Two doors form the floor of a boat's bait well and drop the bait into the lake. This is the starboard one. Datum: its hinge axis, 50.5 mm from the centreline; inboard and up are positive.

- It fills its half of an opening 140 mm long. The boat's underside is at -6 mm, and the door should lie flush with it. The other door meets it at the centreline.
- Hinge: a fixed rod of 2 mm.
- A spring-loaded pin of 2.95 mm comes forward from the after wall at 40.5 mm inboard, 14 mm up. It stands out 2.9 mm and withdraws 4 mm.
- It carries 2.5 N of bait, and falls open by weight alone, into water. The edge of the opening, 6.5 mm outboard of the hinge, stops it at about 95°.
- The angler pushes it shut from below; it must latch by itself.
- A hood leaves room for a latch up to 23.5 mm above the hinge and 6.4 mm ahead of the after wall.
- A stop at the fore end lies 2.7 mm below the hinge.
- 60 a year.

The door has to sink by itself, so it is printed in solid ABS, which is just heavier than water. Its weight acts 28 mm inboard of the hinge and 3 mm below it, so in air it comes to rest at about 84°, short of the opening's edge. On the lake the empty boat carries the hinge about 25 mm above the water, which bears nearly all the weight of the door's outer half; there it rests at about 70°.

The pin holds one corner only. Under 2.5 N a bare plate 2.5 mm thick would twist, and its far corner would drop about 1 mm. A rib 10 mm high along the free edge makes it several times stiffer in twist. Its sloping flank sheds bait. It ends short of the fore stop.

The catch is 4.5 mm thick and rises 22 mm above the hinge. The top of its window rests on the pin. Above the window a 30° ramp leans back 3.2 mm, more than the pin's 2.5 mm bite, so pushing the door up cams the pin back. The catch's inner edge is rounded about the hinge, so that it swings past the other door.

A lug of 12 x 16 mm, 4 mm deep, shows the thumb where to push, right under the catch. The hinge bore is 2.3 mm, loose enough to run wet. The door is printed standing on its after end, which keeps the bore upright.

The model, in OpenSCAD:

```openscad
// Starboard door.

$fn = 96;

ROOF_Z = 80;
WELL_L = 146;
WELL_FOOT = 3;
DROP_L = WELL_L - 2 * WELL_FOOT;
HINGE_X = 50.5;
HINGE_Z = 86;
ROD_D = 2;
DOOR_T = 2.5;
DOOR_GAP = 0.4;
KNUCKLE_L = 10;
DOOR_RIB_H = 10;
DOOR_R = HINGE_Z - ROOF_Z;
DOOR_W = HINGE_X - DOOR_GAP;
DOOR_L = DROP_L - 2 * DOOR_GAP;
LUG_W = 12;
LUG_L = 16;
LUG_H = 4;
LUG_R = 3.5;
PIN_X = 10;
PIN_Z = 100;
PIN_D = 3;
PIN_PLAY = 0.05;
CATCH_W = PIN_X + 5;
CATCH_T = 4.5;
CATCH_Z = PIN_Z + 8;
CATCH_RAMP = 30;

eps = 0.01;
end = DOOR_L / 2;
pin = [PIN_X - HINGE_X, PIN_Z - HINGE_Z];

// The cross-section at y: sketch x to port, sketch y up; it faces the bow.
module across(y, x = 0, z = 0) {
    translate([x, y, z]) rotate([90, 0, 0]) children();
}

function row(pitch) = [for (k = [-1:1]) k * pitch];

module catch() {
    top = CATCH_Z - HINGE_Z;
    ramp_foot = pin[1] + PIN_D / 2 + 1;
    box = PIN_D + 1.4;

    difference() {
        intersection() {
            translate([-DOOR_W, 0, 0])
                rotate([90, 0, 90])
                    linear_extrude(CATCH_W)
                        polygon([
                            [end, -DOOR_R],
                            [end, ramp_foot],
                            [end - (top - ramp_foot) * tan(CATCH_RAMP), top],
                            [end - CATCH_T, top],
                            [end - CATCH_T, 0],
                            [end - LUG_L + 2, -DOOR_R]
                        ]);
            // it swings past the other door's catch
            across(0)
                cylinder(r = DOOR_W, h = DOOR_L + 2 * eps, center = true, $fn = 360);
        }
        translate([pin[0], end, pin[1] + (PIN_D - PIN_PLAY) / 2 - box / 2])
            cube([box, 4 * CATCH_T, box], center = true);
    }
}

module door_profile() {
    intersection() {
        difference() {
            circle(DOOR_R);
            circle(DOOR_R - DOOR_T);
        }
        translate([0, -DOOR_R]) square(DOOR_R);
    }
    translate([-DOOR_W, -DOOR_R]) square([DOOR_W, DOOR_T]);
}

// Its origin lies on the hinge, half way along.
module port_door() {
    difference() {
        union() {
            across(0)
                linear_extrude(DOOR_L, center = true)
                    door_profile();

            // rib along the free edge; bait slides off its flank
            across(end - CATCH_T, -DOOR_W, -DOOR_R)
                linear_extrude(DOOR_L - CATCH_T - 2 * WELL_FOOT)
                    polygon([
                        [0, 0],
                        [LUG_W, 0],
                        [LUG_W, DOOR_T],
                        [DOOR_T + 1, DOOR_RIB_H],
                        [0, DOOR_RIB_H]
                    ]);

            for (y = row(end - KNUCKLE_L / 2))
                across(y)
                    cylinder(r = DOOR_R - DOOR_T + 0.5, h = KNUCKLE_L, center = true);

            // thumb lug
            translate([-DOOR_W + LUG_W / 2, end - LUG_L / 2, -DOOR_R - LUG_H])
                linear_extrude(LUG_H + DOOR_T / 2)
                    offset(r = LUG_R)
                        square([LUG_W - 2 * LUG_R, LUG_L - 2 * LUG_R], center = true);

            catch();
        }
        across(0)
            cylinder(r = ROD_D / 2 + 0.15, h = DOOR_L + 2 * eps, center = true);
    }
}

mirror([1, 0, 0]) port_door();
```
